A welded frame stands between two flat side members, and each of its four posts is bolted to one of them. Welding leaves a gap at each post, nominally 1 mm, and pulling it shut would bend the frame. I need a filler for that gap.

Take the bolt as datum. It is an M5, and it is already started when the filler goes in from above. The post is 10 mm square and its foot is 8 mm below the bolt. The side member's top edge is 12 mm above the bolt at the front posts and, where it slopes, about 11 mm at the rear ones, and a body panel begins 17 mm above the bolt. At each front post a screw's tip stands 0.5 mm out of the side member into the gap, 8 mm ahead of the bolt and 7 mm above it. The bolt clamps with about 3 kN.

The robot works indoors. Four fillers a year, one per post.

Since the bolt is already in place, the filler has to be a fork. It is 12 x 24 mm with a 5.5 mm slot, open at the bottom, that drops over the M5.

Its lower edge ends level with the post's foot. Its upper edge stands 16 mm above the bolt: 4 to 5 mm clear of the side member, where fingers can hold it, and 1 mm below the panel. At 12 mm it is 1 mm wider than the post on each side, so it needn't be centred exactly. It mustn't be wider: at the front posts its edge passes the screw's tip by 0.5 mm, of which the slot's play can take 0.25 mm.

It is laser-cut from 1 mm 5052 sheet and tumbled to take off the burr, which would otherwise hold the faces apart. About 144 mm² bears between post and member at the front and 129 mm² at the rear, so 3 kN gives 21 and 23 MPa. Where a gap differs, the same outline can be cut from another sheet.

The part in CadQuery (millimetres):

```python
"""Post shim. It drops over the post's bolt before that is tightened. Origin: the bolt."""

import cadquery as cq

CLEAR = {3: 3.4, 4: 4.5, 5: 5.5, 6: 6.6}  # clearance holes, ISO 273
POST_BOLT_Z = 92
POST_SHIM = (12, 24, 1)  # picked to fill the gap that welding leaves between post and side member
POST_FOOT = 84

foot = POST_FOOT - POST_BOLT_Z
shim = (
    cq.Workplane("XY", origin=(0, foot, 0))
    .box(*POST_SHIM, centered=(True, False, False))
    .edges("|Z")
    .fillet(1)
    .moveTo(0, 0)
    .slot2D(2 * abs(foot) + CLEAR[5], CLEAR[5], 90)
    .cutBlind(POST_SHIM[2])
)

result = shim
```
